- Back cover of a plug-on optical module, which is also lifted by it.
- Datum: depth back from the seam with the base, height from the module's foot, x from the middle.
- Base: M3 screws from the front at x 55, heights 14.2 and 140.2, both sides. Its lip, 1 mm thick and 1.3 mm high, enters the cover 1.2 mm in from the outside.
- Fibre tray inside: 93 mm wide, up to depth 10.8.
- Port panel: 95 x 17 mm, centred at depth 5, heights 149.6 to 151.6, needing support behind. Ports at x -38.5, 13 and 36. Capped, they reach height 178.8.
- Three cap tethers, 1.8 mm thick, pass through the top wall at x -44, 7 and 23, depth 14.6, and are knotted inside.
- Two latches at x 54.5, height 94.2: 4 mm shaft, lever 10 mm wide reaching 28 mm, turning from footward to outward. Its underside rests at depth 5.2 and must go in 1.2 mm.
- Latch springs: 6.8 mm across, front end at depth -0.7, 13 N. The latch's cross pin must be stopped at depth -2.7.
- Loads: 100 N on a port or backwards on a top corner; 1 m drops.
- Back no deeper than 33 mm. 4,000 a year.

The capped ports are the most exposed thing here, so I carry both top corners up as horns to height 181.6, 2.8 mm beyond them. They also serve as grips for lifting the module.

The cover is PC-ABS with 2.2 mm walls. Its back lies at depth 19.7, with sloped sides, and clears the tray. Where the back meets the foot, the outside slopes with the inside, from depth 15.6 at the foot, and is rounded into the back by height 6.6. A square outside would leave the plastic there 4.4 mm thick, twice the wall, and it would sink.

Each lever lies in a recess with its floor at depth 4, which allows the 1.2 mm of push. The recess walls stand 0.4 mm from the lever and stop its turn; the side is open for it to swing out. In the floor is a cup with a 7.2 mm bore. Its 2 mm bottom seats the spring on one side and stops the cross pin on the other, so the latch can't fall out.

Four 1.3 mm ribs back the port panel. Everything draws along the depth, so the mould has two plates and no slides.

The part in CadQuery (millimetres):

```python
"""Module cover. The seam is at y = 47 and the module's foot at z = 97.8; y grows with depth, z with height."""

import math
import cadquery as cq


def pair(x, z):
    return [(-x, z), (x, z)]


WAIST = 155
WALL = 2.2
DRAFT = 1
INSERT_D = 4
INSERT_L = 5
BOSS_D = 8
BAY_Z = 98
LEDGE_Y = 41
LATCHES = pair(54.5, 192)
MODULE_SEAM = 47
MODULE_BACK = 66.7
MODULE_TOP = 252
MODULE_Z = BAY_Z - 0.2
PLAN = [(64.5, MODULE_Z), (66, WAIST), (66.3, 277), (64.5, 279.4), (55.5, 279.4), (52, 275), (50.5, MODULE_TOP)]
ROOF = [(70, 30), (70, 46.5), (46.5, MODULE_BACK)]
RIDGE = [(30, 90), (56, 90), (MODULE_BACK, 103), (MODULE_BACK, 250), (52, 288), (30, 288)]
MODULE_SCREWS = pair(55, 112) + pair(55, 238)
LEVER_W = 10
RECESS_Y = 51
LATCH_LIFT = 5.5
LEVER_PLAY = 0.4
SHAFT_D = 4
PIN_D = 1.5
PIN_Y = LEDGE_Y - WALL - PIN_D / 2
CUP_D, CUP_WALL, CUP_Y = 7.2, 1.4, PIN_Y + PIN_D / 2 + LATCH_LIFT  # a cup in the cover seats the spring and keeps the latch in
SPRING_Y = CUP_Y + 2
PORT_Y = 52
PANEL_Z, PANEL = MODULE_TOP - WALL - 0.4, (95, 17, 2)
PANEL_RIBS, END_RIB_X, PANEL_RIB_Z = (-12, 25), 45.6, PANEL_Z - PANEL[2] - 2.55  # these ribs back it
TETHERS, TETHER_Y, TETHER_D = (-44, 7, 23), PORT_Y + 9.6, 1.8  # each is knotted behind a slot that the panel shuts


def level(y):
    return cq.Workplane("XZ", origin=(0, y, 0))


def prism(plane, outline, height, draft=0):
    """Extrude an outline, drawn in local coordinates, at each point of a workplane."""
    way = cq.Vector(0, 0, height)
    if draft:
        end = outline.offset2D(-abs(height) * math.tan(math.radians(draft)), "intersection")[0]
        solid = cq.Solid.makeLoft([outline, end.moved(cq.Location(way))])
    else:
        solid = cq.Solid.extrudeLinear(outline, [], way)
    return plane.eachpoint(lambda loc: solid.moved(loc), True).combine()


def block(places, w, h, y0, y1, draft=0, r=0):
    plan = cq.Workplane("XY").rect(w - 2 * r, h - 2 * r)
    if r:
        plan = plan.offset2D(r)
    return prism(level(y0).pushPoints(places), plan.val(), y0 - y1, draft)


def post(places, d, y0, y1, draft=0):
    plan = cq.Workplane("XY").circle(d / 2)
    return prism(level(y0).pushPoints(places), plan.val(), y0 - y1, draft)


def mirrored(half):
    return half + [(-u, v) for u, v in reversed(half)]


def profile(points, grow=0, r=0):
    outline = cq.Wire.makePolygon([cq.Vector(u, v, 0) for u, v in points], close=True)
    if grow:
        outline = outline.offset2D(grow, "intersection")[0]
    if r:
        outline = outline.fillet2D(r, outline.Vertices())
    return outline


def module_plan(t):
    return profile(mirrored(PLAN), -t, 0 if t else 2)


def cover_body(t):
    x, z = LATCHES[1]
    side = cq.Workplane("YZ", origin=(-100, 0, 0))
    roof = profile(mirrored(ROOF), -t, 0 if t else 4)
    body = prism(level(MODULE_SEAM), module_plan(t), MODULE_SEAM - MODULE_BACK - 1, DRAFT).intersect(
        prism(cq.Workplane("XY"), roof, 300)
    )
    ridge = profile(RIDGE, -t, 0 if t else 4)  # sloped at the foot inside and out, which keeps the wall even
    body = body.intersect(prism(side, ridge, 200))
    edge = LEVER_W / 2 + LEVER_PLAY  # the recess's walls stop the lever
    return body.cut(
        block(pair(x - edge + 15, z + edge - 20), 30 + 2 * t, 40 + 2 * t, RECESS_Y - t, 70, -DRAFT, 3 + t)
    )


def module_ring(outer, inner, height):
    return prism(level(MODULE_SEAM), module_plan(outer), -height).cut(
        prism(level(MODULE_SEAM), module_plan(inner), -height)
    )


def cover_window():
    window = block([(0, MODULE_TOP - 1)], PANEL[0] - 3, 3.4, PORT_Y + 7.3, MODULE_SEAM - 1, -DRAFT)
    slots = block([(x, MODULE_TOP - 1) for x in TETHERS], TETHER_D, 3.2, TETHER_Y + TETHER_D / 2, PORT_Y + 6, -DRAFT)
    return window.union(slots)


def make_module_cover():
    ribs = [(x, PANEL_RIB_Z) for x in (*PANEL_RIBS, -END_RIB_X, END_RIB_X)]
    return (
        post(MODULE_SCREWS, BOSS_D - 0.4, MODULE_SEAM, 70, -DRAFT)
        .union(block(ribs, 1.3, 5, PORT_Y + 4, 70, -0.5))
        .intersect(cover_body(WALL / 2))
        .union(cover_body(0).cut(cover_body(WALL)))
        .cut(module_ring(WALL - 1.1, WALL + 0.1, 1.5))
        .cut(post(MODULE_SCREWS, INSERT_D, MODULE_SEAM, MODULE_SEAM + INSERT_L + 1.2))
        .cut(post(MODULE_SCREWS, 3.6, MODULE_SEAM + 1, MODULE_SEAM + 8.5, DRAFT))
        .union(post(LATCHES, CUP_D + 2 * CUP_WALL, CUP_Y, RECESS_Y - 1, -DRAFT))
        .cut(post(LATCHES, CUP_D, SPRING_Y, RECESS_Y + 1, -DRAFT))
        .cut(post(LATCHES, SHAFT_D + 0.2, CUP_Y, SPRING_Y))
        .cut(cover_window())
        .cut(block([(0, 229)], 86, 34, MODULE_BACK, MODULE_BACK - 0.3, r=2))  # label recesses
        .cut(block([(0, 196)], 42, 16, MODULE_BACK, MODULE_BACK - 0.3, r=1))
    )


result = make_module_cover()
```
